A disposable dust bag sits in this box on top of a station for a robot vacuum, and a motor under the box draws air through the bag at up to 14 kPa of vacuum. Take as datum the motor's inlet axis at the box's underside, y rearward. Dusty air enters from behind through a 28 mm port at x −12, 50 mm up. The bag hangs on a collar 52 mm square and 2 mm thick, with a foam ring behind it, and is pushed in from above. Three pillars take screws at (−42.5, −57), (−42.5, 71) and (43.5, 71). A hinged lid, 2.5 mm thick, closes the top at 132 mm; its pins, 2 mm thick, lie at y 137.5, 129 mm up. A touch panel, equally thick, covers the front 40 mm; its cable comes up through the floor at (−22.5, −88). Above the station's deck the space is 130 mm wide and 260 mm long. The deck, whose top lies 95 mm up at the rear, has an opening 123 mm wide from y −110 to 93, and the well below it, from 76 mm down, starts at y −105. We need 50,000 a year.

The load is vacuum on flat walls, and the shape is a deep open box, so it is an ABS injection moulding drawn upward, with slides for the port and the pin holes.

Three upright ribs stand on each side wall, 40 mm apart. Between them the 2.4 mm wall bends at about 0.014 × 40² / 12 × 6 / 2.4² = 2 MPa. The ribs also hold the bag off the wall, so air can pass beside it.

The chamber's front wall, under the joint of lid and touch panel, has no such ribs. It is 117 mm wide and thins to 1.8 mm at its free top edge, where the same sum would give 0.014 × 117² / 12 × 6 / 1.8² = 30 MPa, too much for ABS at every emptying. So two upright webs join this wall to the box's front, at x −12 and 24, from the floor to 118 mm up; their draft thins them from 4 mm at the floor to 1.6 mm at the top. They cut the widest span to 47 mm and the stress to about 5 MPa.

Two rails guide the collar down and press it on its foam ring, and two stops set its height so that its hole meets the port. In the floor, slots over the motor's inlet lie under a recess for a 60 mm filter pad. Ribs lift the bag 8.5 mm off the floor around the pad, but the recess cuts them away over it: there the bag alone would hang free across 60 mm, and the vacuum would lay it on the pad and choke the air. So a loose grid, which is asked of the pad's designer, stands on the pad, level with the ribs, whose ends centre it. It is 60 mm across its round rim, with crossed bars 2 mm wide and high every 9 mm, the first 4.5 mm from the middle, and a foot 4 mm high under each crossing, so that air from front and rear passes under the bars. The feet thus press on the pad between the floor's slots, not over them; a lug on the rim, 25 mm wide, lies between the two middle ribs and keeps the grid from turning. A 16 mm hole takes a relief valve.

The lid lies on a ledge 2.5 mm deep, flush with the top. A hood at the rear, cored from below, reaches back to carry the hinge. Beyond its 3 mm cheeks the pin holes alone would leave only 0.3 mm of plastic over the hood's core, which won't fill; so a rib 1 mm deep runs under each hole, out to the side wall and back to the rear wall, and makes it 1.3 mm.

The model, in CadQuery:

```python
"""Dust box, in the station's coordinates: the brief's datum lies at (126.5, -15, 270), with the same axes."""

from math import cos, radians, sin, tan
import cadquery as cq

DRAFT = 0.6
WALL = 2.5
SCREW, SMALL_SCREW = 2.9, 2.2  # thread-forming screws for plastics
CLEAR = {SCREW: 3.2, SMALL_SCREW: 2.5}
PIN_SEAT = 1.97
ROBOT_Y = -50  # its centre when docked
TOP = 402
TANK_Y = (-120.5, 77.3, 114)
SHELF_Z = 368
BOX_X, BOX_Y, BOX_R, PANEL_Y, TONGUE, BOX_HINGE = (65, 188), (-125, 128), 18, -85, 84, (122.5, 398.8)
BOX_MIDDLE = sum(BOX_X) / 2
NAIL_GRIP = (-72, -42)
INNER_Z = (162, 346)
PIPE_ANGLE = 36
PIPE_R = 195
PIPE_D = 32
PIPE = (PIPE_R * sin(radians(PIPE_ANGLE)), ROBOT_Y + PIPE_R * cos(radians(PIPE_ANGLE)))
DUST_INLET_Z, BOX_FLOOR, BOX_SCREWS, SUCTION = 320, 270, ((84, -72), (84, 56), (170, 56)), (BOX_MIDDLE, -15)
RELIEF, RELIEF_D, BOX_RIBS, BAG_Z, LID_RIB = (171, -64), 16, (-45, -5, 35), BOX_FLOOR + WALL + 8.5, 8  # BAG_Z: top of the loose grid on the motor's filter; LID_RIB: depth of the ribs under the dust lid
COLLAR_HALF, GRILLE_PAD = 26, (60, 2.5)  # of the bag's collar; the motor's filter


def rect(u0, u1, v0, v1, r=0):
    sketch = cq.Sketch().push([((u0 + u1) / 2, (v0 + v1) / 2)]).rect(abs(u1 - u0), abs(v1 - v0))
    return sketch.reset().vertices().fillet(r) if r else sketch


def discs(d, *centres):
    return cq.Sketch().push(list(centres)).circle(d / 2)


def outline(*corners):
    """A polygon; a corner (u, v, r) is rounded."""
    sketch = cq.Sketch().polygon([c[:2] for c in (*corners, corners[0])])
    for u, v, r in [c for c in corners if len(c) == 3]:
        sketch = sketch.reset().vertices(cq.selectors.NearestToPointSelector((u, v, 0))).fillet(r)
    return sketch


def taper(height, draft=DRAFT):
    return height * tan(radians(draft))


def prism(sketches, a, b, draft=DRAFT):
    """Extrudes one sketch, or a list of them, from its root a to its tip b, drawn in by the draft on its way."""
    sketches = sketches if isinstance(sketches, list) else [sketches]
    return cq.Workplane("XY", origin=(0, 0, a)).placeSketch(*sketches).extrude(b - a, taper=draft)


def box_outline(front, rear, inset=0, rear_r=4, side=0):
    x0, x1 = BOX_X[0] + inset + side, BOX_X[1] - inset - side
    return outline((x0, front + inset, BOX_R - inset), (x1, front + inset, BOX_R - inset), (x1, rear, rear_r), (x0, rear, rear_r))


CHAMBER_Y = PANEL_Y + 1, TANK_Y[1] - 3.2
REBATE = TOP - WALL


def dust_lid_outline(inset, front):
    x0, x1, half = BOX_X[0] + inset, BOX_X[1] - inset, TONGUE / 2 + 1.4 - inset
    shoulder, rear = BOX_Y[1] - 13 - inset, BOX_HINGE[0] + 5.1 - inset
    return outline((x0, front), (x1, front), (x1, shoulder, 13), (BOX_MIDDLE + half, shoulder, 3), (BOX_MIDDLE + half, rear), (BOX_MIDDLE - half, rear), (BOX_MIDDLE - half, shoulder, 3), (x0, shoulder, 13))


def chamber(inset):
    return rect(BOX_X[0] + inset, BOX_X[1] - inset, *CHAMBER_Y, 3)


def box_ribs():
    """They brace the bag chamber's sides against the vacuum, and keep an air way beside the bag."""
    return [rect(x - 12, x + 12, y - 2, y + 2) for x in BOX_X for y in BOX_RIBS]


step, (hy, hz) = INNER_Z[1], BOX_HINGE
body = (
    prism(box_outline(BOX_Y[0], BOX_Y[1], rear_r=BOX_R), TOP, SHELF_Z)
    .union(prism(box_outline(BOX_Y[0], TANK_Y[1]), TOP, step))
    .union(prism(box_outline(TANK_Y[0] + 0.3, TANK_Y[1] - taper(TOP - step), side=2), step, BOX_FLOOR))
)

# Bag chamber, the room under the touch panel, and the hood behind, cored from below
webs = [rect(x - 2, x + 2, BOX_Y[0], CHAMBER_Y[0]) for x in (BOX_MIDDLE - 12, BOX_MIDDLE + 24)]  # webs that tie the chamber's front wall to the box's front
lower_rooms = [
    rect(BOX_X[0] + 4.4, BOX_X[1] - 4.4, CHAMBER_Y[0] + 0.56, CHAMBER_Y[1] - 0.56, 2.4),
    box_outline(TANK_Y[0] + 0.3, PANEL_Y - 1.4, 2.4, 3.4, 2),
]
rooms = (
    prism([chamber(3), box_outline(BOX_Y[0], PANEL_Y - 0.8, 3)], TOP, step + WALL)
    .union(prism(lower_rooms, step + WALL, BOX_FLOOR + WALL))
    .cut(prism(box_ribs(), BOX_FLOOR + WALL, REBATE - LID_RIB - 3))
    .cut(prism(webs, BOX_FLOOR + WALL, REBATE - LID_RIB - 3))
)
hood = outline((BOX_X[0] + 2.8, TANK_Y[1] + 0.2), (BOX_X[1] - 2.8, TANK_Y[1] + 0.2), (BOX_X[1] - 2.8, BOX_Y[1] - 2.6, BOX_R - 2.6), (BOX_X[0] + 2.8, BOX_Y[1] - 2.6, BOX_R - 2.6))
body = body.cut(rooms).cut(prism(hood, SHELF_Z, REBATE - 2))

cheeks = [rect(BOX_MIDDLE + s * TONGUE / 2, BOX_MIDDLE + s * (TONGUE / 2 + 3), hy - 5, BOX_Y[1] - 1.5) for s in (-1, 1)]
body = body.union(prism(cheeks, REBATE - 2, hz - 4))
# Ribs under the pins' holes, from the cheeks into the hood's side and rear walls
pin_rib = outline(*((BOX_MIDDLE + u, hy + v) for u, v in ((44, -2), (55.5, -2), (49.5, 3.5), (44, 3.5))))
body = body.union(prism(pin_rib, REBATE - 2, REBATE - 3).mirror("YZ", (BOX_MIDDLE, 0, 0), union=True))

body = (
    body.cut(prism(dust_lid_outline(1.4, PANEL_Y), TOP, REBATE, draft=0))
    .cut(prism(box_outline(BOX_Y[0], PANEL_Y + 4, 1.4, 0.5), TOP, REBATE, draft=0))
    .cut(prism(rect(BOX_MIDDLE - TONGUE / 2, BOX_MIDDLE + TONGUE / 2, hy - 6, hy + 3.7), TOP, hz - 4.5))
    .cut(prism(rect(BOX_X[1] - 1.4, BOX_X[1] + 1, NAIL_GRIP[0] - 0.4, NAIL_GRIP[1] + 0.4), TOP, REBATE - 6))  # under the lid's tab
)

# Rails that press the bag's collar on its seal, two stops that it stands on, and ribs that lift the bag off the floor and centre the loose grid on the motor's filter
rail = (26.3, -5.3), (22, -5.3), (22, -8.5), (29.3, -8.5), (29.3, 0.5), (26.3, 0.5)
rails = prism(outline(*((PIPE[0] + u, CHAMBER_Y[1] + v) for u, v in rail)), BOX_FLOOR + 1, DUST_INLET_Z + 24)
stops = [rect(PIPE[0] + u - 1.1, PIPE[0] + u + 1.1, CHAMBER_Y[1] - 7, CHAMBER_Y[1] + 0.5) for u in (-18, 18)]
bag_ribs = [rect(SUCTION[0] + u - 0.8, SUCTION[0] + u + 0.8, CHAMBER_Y[0] + 8, 45) for u in (-32, -13.5, 13.5, 32)]
body = (
    body.union(rails.mirror("YZ", (PIPE[0], 0, 0), union=True))
    .union(prism(stops, BOX_FLOOR + 1, DUST_INLET_Z - COLLAR_HALF))
    .union(prism(bag_ribs, BOX_FLOOR + WALL, BAG_Z))
    .cut(prism(discs(GRILLE_PAD[0] + 0.6, SUCTION), BAG_Z, BOX_FLOOR + WALL))
)

for u in (-18, -9, 0, 9, 18):
    slot = cq.Workplane("XY", origin=(SUCTION[0] + u, SUCTION[1], BOX_FLOOR)).slot2D(2 * (27**2 - u**2) ** 0.5 - 3, 5, 90)
    body = body.cut(slot.extrude(WALL))
floor_holes = [discs(CLEAR[SCREW], *BOX_SCREWS), discs(11, (104, -103)), discs(RELIEF_D, RELIEF)]
body = body.cut(prism(floor_holes, BOX_FLOOR, BOX_FLOOR + WALL, draft=0))

inlet = cq.Workplane("XZ", origin=(PIPE[0], TANK_Y[1] + 1, DUST_INLET_Z)).circle((PIPE_D - 4) / 2)
body = body.cut(inlet.extrude(TANK_Y[1] + 1 - (CHAMBER_Y[1] - 3)))
for side in (-1, 1):
    pin = cq.Workplane("YZ", origin=(BOX_MIDDLE + side * (TONGUE / 2 - 1), hy, hz)).circle(PIN_SEAT / 2)
    body = body.cut(pin.extrude(side * (70 - (TONGUE / 2 - 1))))

result = body
```
